This piece joins a torch's valve body to its burner and carries the gas jet between them. Distances run back along the burner's axis from the jet's seating face.

- Jet: M5 × 0.8, threaded 4 mm, sealing metal to metal under its hexagon.
- Burner: a reamed 7.92 mm bore slides over the front 7 mm. An M2.5 screw from above, at 3.5 mm, locks it. The jet must blow along that bore's axis.
- Valve body: face at 10 mm; an 8.5 mm bore for the first 2 mm, then M8 × 0.75 to 21.8 mm.
- A stock O-ring, 6 × 1.5 mm, seals at that face.
- Filter: porous plug, 4 mm across and 3 mm long, upstream of the jet.
- Gas at 6 bar; 50 N down on the burner's end, 94.5 mm ahead of the datum.
- It is tightened with a spanner. 300,000 a year.

Alignment decides this piece: the spigot that centres the burner and the thread that holds the jet must share an axis. It is turned from hexagon brass bar, which also supplies the spanner flats, 10 mm across.

The spigot is 7.88 mm, a 0.04 mm slide in the burner's bore. A groove 3 mm wide and 7.1 mm across takes the lock screw's tip, so the burner can neither slide off nor have its bore spoiled by a burr.

Behind the hexagon a 6.2 mm neck carries the O-ring. In the 8.5 mm bore its 1.5 mm cord has 1.15 mm, a 23% squeeze. The neck is also the weak section. The 50 N load acts 104.5 mm ahead of it: 5,225 N mm over 22.8 mm³ is about 230 MPa if nothing else supports the burner. The housing should share this, and it needs a test.

The filter presses into a 3.92 mm bore at the rear end, and a 2.5 mm passage leads on to the jet.

The model, in FreeCAD:

```python
"""Jet holder. Spigot for the burner, hexagon, seal neck, thread and the filter's seat.

X runs back along the burner's axis; the jet's seating face lies at X = 20, so stations here are 20 mm more than the brief's distances.
"""

import FreeCAD as App
import Part
from FreeCAD import Vector
import math

POINT = 1 / math.tan(math.radians(59))  # height of a drill's point over its radius
PASSAGE_D = 2.5
NOSE_U = 30
NOSE_THREAD = 8
NOSE_SEAL_L = 2
JET_U, HEX_U, HEX_AF, JET_HOLDER_END = 20, 27, 10, 40.5
JET_D = 5
JET_PITCH = 0.8
NECK_D, JET_TAP, JET_DRILL = 6.2, 5.5, 7.5
LOCK_U = 23.5
LOCK_GROOVE_D = 7.1
LOCK_GROOVE_W = 3
FILTER_D, FILTER_L, FILTER_GRIP = 4, 3, 0.08
MIX_D = 8
MIX_GRIP = 0.08
HOLDER_BORE = MIX_D - MIX_GRIP
SPIGOT_D = HOLDER_BORE - 0.04


def round_body(*points):
    """A solid of revolution through (station, radius) points; the outline closes along the axis."""
    points = [(points[0][0], 0), *points, (points[-1][0], 0), (points[0][0], 0)]
    outline = Part.makePolygon([Vector(x, 0, r) for x, r in points])
    return Part.Face(outline).revolve(Vector(0, 0, 0), Vector(1, 0, 0), 360)


spigot, groove, neck, thread, tap = SPIGOT_D / 2, LOCK_GROOVE_D / 2, NECK_D / 2, NOSE_THREAD / 2, (JET_D - JET_PITCH) / 2
a, b, c = LOCK_U - LOCK_GROOVE_W / 2, LOCK_U + LOCK_GROOVE_W / 2, NOSE_U + NOSE_SEAL_L

body = round_body(
    (JET_U, spigot - 0.2),
    (JET_U + 0.2, spigot),
    (a, spigot),
    (a, groove),
    (b, groove),
    (b, spigot),
    (HEX_U, spigot),
    (NOSE_U, neck),
    (c, neck),
    (c, thread),
    (JET_HOLDER_END - 0.5, thread),
    (JET_HOLDER_END, thread - 0.5),
)
hex_r = HEX_AF / 2 / math.cos(math.radians(30))
corners = [
    Vector(HEX_U, hex_r * math.cos(math.radians(60 * i)), hex_r * math.sin(math.radians(60 * i)))
    for i in range(6)
]
hexagon = Part.Face(Part.makePolygon(corners + corners[:1])).extrude(Vector(NOSE_U - HEX_U, 0, 0))
bore = round_body(
    (JET_U, JET_D / 2),
    (JET_U + JET_TAP, JET_D / 2),
    (JET_U + JET_TAP, tap),
    (JET_U + JET_DRILL, tap),
    (JET_U + JET_DRILL + POINT * (tap - PASSAGE_D / 2), PASSAGE_D / 2),
    (JET_HOLDER_END, PASSAGE_D / 2),
)
filter_seat = Part.makeCylinder(
    (FILTER_D - FILTER_GRIP) / 2, FILTER_L, Vector(JET_HOLDER_END - FILTER_L, 0, 0), Vector(1, 0, 0)
)

result = body.fuse(hexagon).cut(bore).cut(filter_seat).removeSplitter()
Part.show(result)
```
